Between a robot's narrow waist and its wider lamp tower we need a white cover that joins the two and carries the covers below. Zero is the top of the collar beneath; radii are from the tower's axis.

The collar ends in a flat flange from radius 142 to 160, with bosses for 3.5 mm tapping screws at radius 148, on the x and y axes. The tower's deck is 6 mm thick, 185.5 in radius, with its underside at 45 mm. On it lies a trim ring of radius 191.2. Six 4.2 mm tapping screws come down through ring and deck, at (±38, ±174) and (±178, 0), and reach 11 to 13 mm below the deck.

Collar and skirt hang from this part, about 1.5 kg, and a knee may push them with 50 N. Stray UV-C and peroxide reach it. 600 a year.

This is a round, visible shell that widens upward all the way, so it comes out of a plain two-part mould without slides. I choose ASA because it stands UV better than ABS. The wall is 3 mm.

At the bottom a flat flange matches the collar's and has four 3.9 mm holes for its screws. From there the skin flares from radius 160 to 191 and ends in a short, nearly upright band level with the deck's top. Its inside radius of 188 mm clears the deck by 2.5 mm, so the deck's edge is hidden and never touches.

Six bosses rise from the flare to the deck's underside. The screws that hold the trim ring run on into them, so one set fastens ring, deck and dish. Each has a 3.3 mm pilot 16 mm deep, enough for the longest screw, and its end stays behind the visible skin. It is gated on both sides of the rim.

The model, in build123d:

```python
"""Waist dish. Here z counts from the floor: the collar's top, zero in the brief, is at z = 500."""

import math
from build123d import *

WALL = 3
LEAST_SLOPE = math.tan(math.radians(0.6))
PILOT = {2.9: 2.3, 3.5: 2.8, 4.2: 3.3}


def four(x, y, cx=0, cy=0):
    return [(cx + x, cy + y), (cx - x, cy + y), (cx - x, cy - y), (cx + x, cy - y)]


def pair(x, y, cx=0):
    return [(cx + x, y), (cx - x, y)]


def polar(r, angle, across=0):
    c, s = math.cos(math.radians(angle)), math.sin(math.radians(angle))
    return (r * c - across * s, r * s + across * c)


AXES = (0, 90, 180, 270)
LOWER_DECK_T = 6
LOWER_DECK_Z = 545
ON_LOWER = LOWER_DECK_Z + LOWER_DECK_T
BODY_R, WAIST_FLANGE_R = 191, 142
DISH = [(WAIST_FLANGE_R, 500), (160.3, 500, 1), (161.5, 511, 14), (190.7, 533, 14), (BODY_R, ON_LOWER)]
CATCH_X = 38
DISH_SCREWS, CATCH_SCREWS, RING_SCREWS = [polar(148, a) for a in AXES], four(CATCH_X, 174), pair(178, 0)


def figure(points):
    """A closed outline; a third number rounds that corner."""
    with BuildSketch() as s:
        Polygon(*[p[:2] for p in points], align=None)
        for p in points:
            if len(p) > 2 and p[2] > 0:
                fillet(s.vertices().sort_by_distance((p[0], p[1], 0))[0], p[2])
    return s.sketch


def inset(points, depth):
    """An open profile moved to its left by depth; the corner radii follow."""
    ways = [(Vector(*b[:2]) - Vector(*a[:2])).normalized() for a, b in zip(points, points[1:])]
    moved = []
    for p, a, b in zip(points, ways[:1] + ways, ways + ways[-1:]):
        mitre = Vector(-a.Y - b.Y, a.X + b.X) * (depth / (1 + a.dot(b)))
        radius = p[2] - math.copysign(1, a.cross(b).Z) * depth if len(p) > 2 else 0
        on_axis = p[0] == 0 and a.X != 0 and a == b
        moved.append((0 if on_axis else p[0] + mitre.X, p[1] + mitre.Y, radius))
    return moved


def turned(points):
    with BuildPart() as p:
        revolve(Plane.XZ * figure(points), Axis.Z)
    return p.part


def filled(points):
    """All that lies between a profile and the axis."""
    first, last = points[0], points[-1]
    return turned([(0, first[1])] * bool(first[0]) + list(points) + [(0, last[1])] * bool(last[0]))


def walled(points, wall):
    """A round wall behind a profile, cut level at an end that rises or falls."""
    inner = inset(points, wall)
    for end, near in ((0, 1), (-1, -2)):
        rise = inner[near][1] - inner[end][1]
        if abs(rise) > 1:
            inner[end] = (inner[end][0] + (inner[near][0] - inner[end][0]) * (points[end][1] - inner[end][1]) / rise, points[end][1])
    return turned(list(points) + inner[::-1])


def level(z):
    return Plane.XY.offset(z)


def peg(d, root, way, length, slope=LEAST_SLOPE):
    """A boss or core pin, d across at its root, with draft."""
    return Solid.make_cone(d / 2, d / 2 - slope * length, length, Plane(root, z_dir=way))


def holes(spots, d):
    with BuildSketch() as s:
        with Locations(*spots):
            Circle(d / 2)
    return s.sketch


UP = (0, 0, 1)
DOWN = (0, 0, -1)
CUT = Mode.SUBTRACT

with BuildPart() as p:
    add(walled(DISH, WALL))
    for at in CATCH_SCREWS + RING_SCREWS:
        add(peg(8.6, (*at, LOWER_DECK_Z - 28), UP, 28) & filled(inset(DISH, 1)))
        add(peg(PILOT[4.2], (*at, LOWER_DECK_Z), DOWN, 16), mode=CUT)
    extrude(level(DISH[0][1] - 1) * holes(DISH_SCREWS, 3.9), WALL + 2, mode=CUT)

result = p.part
```
